We need the left half of a radiator cover's top. Its datum is the outer front corner; the right half butts against it at 845 mm.

Underneath, an 18 mm rail runs along the front edge, with cam connectors 197 and 677 mm from the end and 9 mm from the front. Their bolts have 11 mm of thread for a 5 mm hole. An 18 mm side panel supports the outer end, with two 2 mm angles whose 3 x 14 mm screws sit 40 mm from the end, 58 and 154 mm back. Two 15 mm blocks bridge the seam; their 3.5 x 25 mm screws are 50 mm from it, at 40, 70, 120 and 150 mm back. A wall batten carries the rear edge over the last 380 mm before the seam.

The wall is 192 mm from the front. Books stand on the shelf and people lean on it with 250 N anywhere; allow 3 mm of sag. The top must show no holes. Buyers finish it themselves. Make 5,000 a year for dry, heated rooms.

Leaning on the rear edge between side and batten is the hard case, with 447 mm unsupported. I choose edge-glued pine, 15 mm thick, with its grain along the length. Counting only the rear 95 mm as a beam with E = 10,000 MPa, 250 N bends it 250 x 447³ / (48 x 10,000 x 26,700) = 1.7 mm.

The panel is sawn to 845 x 190 mm, which leaves 2 mm to the wall. A router bores every hole from below, and each one is blind. The bolt holes are 12 mm deep and leave 3 mm under the top. The angle screws' pilots leave 2.5 mm and the block screws' pilots 4.5 mm.

The long edges and the upper edge of the outer end are eased to 1 mm. The seam end stays square, so the two halves meet without a groove.

CAD program (CadQuery, mm):

```python
"""Left shelf, drawn underside up: the underside is at z = 0 and the top at z = -15.

The origin is the outer front corner; the seam is at x = 845 and the rear edge at y = -190.
"""

import cadquery as cq

LENGTH = 1690
DEPTH = 190
BOARD_W = 58  # legs, rails, slats, splice blocks and wall batten
FRAME_T = 18  # legs, rails, sides and wall batten
SHELF_T = 15  # shelf and splice blocks
EDGE_R = 1
SLAT_PITCH = 96
SPLICE_YS = (55, 135)
SPLICE_GRID = (100, 30)
BOLT_PILOT, BOLT_PILOT_DEPTH = 5, 12
RAIL_TOP_CAM = 2.5 * SLAT_PITCH  # from the rail's middle, between two slats' dowels
SCREW_L = 25
SCREW_PILOT = 2.3
SHORT_L = 14
SHORT_PILOT = 2.1
TIP_ROOM = 0.5  # a pilot runs on past its screw's tip
ANGLE_T = 2
ANGLE_HOLE = 22
ANGLE_YS = (40, 136)  # from the side's front edge
LEFT = -1
MID = FRAME_T / 2
RAIL_L = (LENGTH - 3 * BOARD_W) / 2
BAY_X = (BOARD_W + RAIL_L) / 2

hand = LEFT

# Edge-glued panel, drawn as one board
half = LENGTH / 2
bolts = [(half - BAY_X + x, hand * MID) for x in (-RAIL_TOP_CAM, RAIL_TOP_CAM)]
screws = [(half - SPLICE_GRID[0] / 2, hand * (y + s * SPLICE_GRID[1] / 2)) for y in SPLICE_YS for s in (-1, 1)]
top = (
    cq.Workplane("XY")
    .box(half, DEPTH, SHELF_T, centered=False)
    .translate((0, -DEPTH, -SHELF_T))
    .edges("|X or (<X and <Z)")
    .fillet(EDGE_R)
    .pushPoints(bolts)
    .hole(BOLT_PILOT, BOLT_PILOT_DEPTH)
    .pushPoints(screws)
    .hole(SCREW_PILOT, SCREW_L - SHELF_T + TIP_ROOM)
    .pushPoints([(FRAME_T + ANGLE_HOLE, hand * (FRAME_T + y)) for y in ANGLE_YS])
    .hole(SHORT_PILOT, SHORT_L - ANGLE_T + TIP_ROOM)
)

result = top
```
